Two brake arms in a prosthetic knee rock together by 6.5 degrees under body weight; this part ties their front tails and hands them the spring force. Positions are from the knee axis, with the arms' screws 42.5 mm ahead. The tails' inner faces are to stay 18.4 mm apart there, and their outer faces are 34.4 mm apart. Their undersides are 8.5 mm below the axis, with M4 threads 26.4 mm apart.

A brass cross nut, 8 × 18 mm, lies 4.4 mm below the axis and must swivel, so that its 6 mm adjuster stays upright; it pulls down with 300 N. At rest the part sits on a shelf 19 mm below the axis. An off-centre step tries to rock the arms in opposite directions with 30 N m each. At 140 degrees of flexion the thigh's fork lands on it, on a pad 20 × 6 × 3 mm. The fork's flank then passes 29.7 mm ahead of the axis at 14 mm below it, and leans 10 degrees from upright, its top towards the knee. 1,000 are needed a year.

Opposite rocking is the hard load, so the bar is a solid block rather than a plate, 12 mm long at the top and 19.9 mm high. I mill it from 7075. Its cheeks are 18.4 mm apart, fit between the tails and set the arms' spacing. Wings 7.5 mm thick reach under both tails, and an M4 screw pulls each tail down onto its wing.

The 8 mm cross bore is open at both cheeks; the tails shut the nut in, so it needs no clip. The upright hole is 8.3 mm and set 0.8 mm to the rear. That leaves the adjuster room to stay upright while the bar tilts round it.

Towards the knee the block runs out into a slanted nose that lies flat to the fork at full flexion. Its pocket is 2.5 mm deep, so the pad gives 0.5 mm before the metal rim takes over.

CAD program (CadQuery, mm):

```python
"""Spring bar."""

import math
import cadquery as cq

FLEXION = 140
CRANK = 30  # upper cylinder pivot behind the knee axis
PAD_PLAY = 0.1
CLEAR = {2: 2.2, 2.5: 2.7, 3: 3.4, 4: 4.5, 5: 5.5, 6: 6.6}
CHEEK_X = 20.5
FORK_R = 7.5
FLANK = 40
PAD_T = 1.2
ARM_T = 8
TAIL_T = 6
ARM_X = CHEEK_X - PAD_T - PAD_PLAY - ARM_T
TAIL_FOOT = -8.5
TAIL_BOSS = 2
STACK_Y, BAR_FOOT, BAR_TOP, BAR_L, BAR_HOLE, BAR_HOLE_BACK = -42.5, -19, 0.9, 11, 8.3, 0.8  # spring bar
WING_FOOT, WING_W, BAR_HEAD_ROOM = -16, 9.6, 7.6  # its wings lie under the arms' tails
BAR_HALF, BAR_CHEEK = ARM_X + TAIL_T, ARM_X - TAIL_BOSS
BAR_SCREW_X = (BAR_CHEEK + BAR_HALF) / 2
BARREL_D = 8
BARREL_Z = -4.4
FLEXION_PAD = (20, 6)
BUFFER_T, BUFFER_R, BUFFER_PROUD, BUFFER_PLAY = 3, 2.6, 0.5, 0.05  # the pad lies in a pocket, whose rim takes over once it has given BUFFER_PROUD


def heading(angle):
    """The unit vector at an angle in the side view (y, z)."""
    return cq.Vector(math.cos(math.radians(angle)), math.sin(math.radians(angle)))


BUFFER_ALONG = heading(FLANK - FLEXION)  # the fork's lower flank at full flexion, and the way it faces
BUFFER_WAY = heading(FLANK - FLEXION - 90)
BUFFER_RIM = heading(-FLEXION) * CRANK + BUFFER_WAY * (FORK_R + BUFFER_PROUD) - BUFFER_ALONG * (FLEXION_PAD[1] / 2 + 1)
BUFFER_SEAT = BUFFER_RIM + BUFFER_WAY * (BUFFER_T - BUFFER_PROUD)


def pad_outline(size, play=0):
    return cq.Sketch().rect(size[0] + 2 * play, size[1] + 2 * play).vertices().fillet(BUFFER_R + play)


BUFFER_PLANE = cq.Plane(origin=(0, BUFFER_SEAT.x, BUFFER_SEAT.y), xDir=(1, 0, 0), normal=(0, -BUFFER_WAY.x, -BUFFER_WAY.y))

low = BUFFER_RIM + BUFFER_ALONG * ((BAR_FOOT - BUFFER_RIM.y) / BUFFER_ALONG.y)
high = BUFFER_RIM - BUFFER_ALONG * (FLEXION_PAD[1] / 2 + 1.3)
front, rear = STACK_Y - BAR_L / 2, STACK_Y + BAR_L / 2

# its slanted nose carries the flexion pad
bar = (
    cq.Workplane("YZ")
    .polyline([(front + 0.8, BAR_FOOT), (low.x, low.y), (high.x, high.y), (rear + 1, BAR_TOP), (front, BAR_TOP), (front, TAIL_FOOT - 3)])
    .close()
    .extrude(ARM_X, both=True)
    .edges("|X and >Z")
    .fillet(2)
)

# its cheeks lie between the tails' bosses, and space the arms
bar = bar.cut(
    cq.Workplane("XY", origin=(0, STACK_Y, TAIL_FOOT))
    .pushPoints([(-ARM_X, 0), (ARM_X, 0)])
    .box(2 * TAIL_BOSS, 3 * BAR_L, BAR_TOP - TAIL_FOOT, centered=(True, True, False))
)
bar = bar.union(
    cq.Workplane("XY", origin=(0, STACK_Y, WING_FOOT))
    .box(2 * BAR_HALF, WING_W, TAIL_FOOT - WING_FOOT, centered=(True, True, False))
)

bar = bar.cut(cq.Workplane(BUFFER_PLANE).placeSketch(pad_outline(FLEXION_PAD, BUFFER_PLAY)).extrude(BUFFER_T))
bar = bar.cut(cq.Workplane("YZ", origin=(0, STACK_Y, BARREL_Z)).circle(BARREL_D / 2).extrude(ARM_X, both=True))
bar = bar.cut(
    cq.Workplane("XY", origin=(0, STACK_Y + BAR_HOLE_BACK, BAR_FOOT)).circle(BAR_HOLE / 2).extrude(BAR_TOP - BAR_FOOT)
)
bar = (
    bar.faces("<Z")
    .workplane(origin=(0, STACK_Y, BAR_FOOT))
    .pushPoints([(-BAR_SCREW_X, 0), (BAR_SCREW_X, 0)])
    .cboreHole(CLEAR[4], BAR_HEAD_ROOM, WING_FOOT - BAR_FOOT)
)

result = bar
```
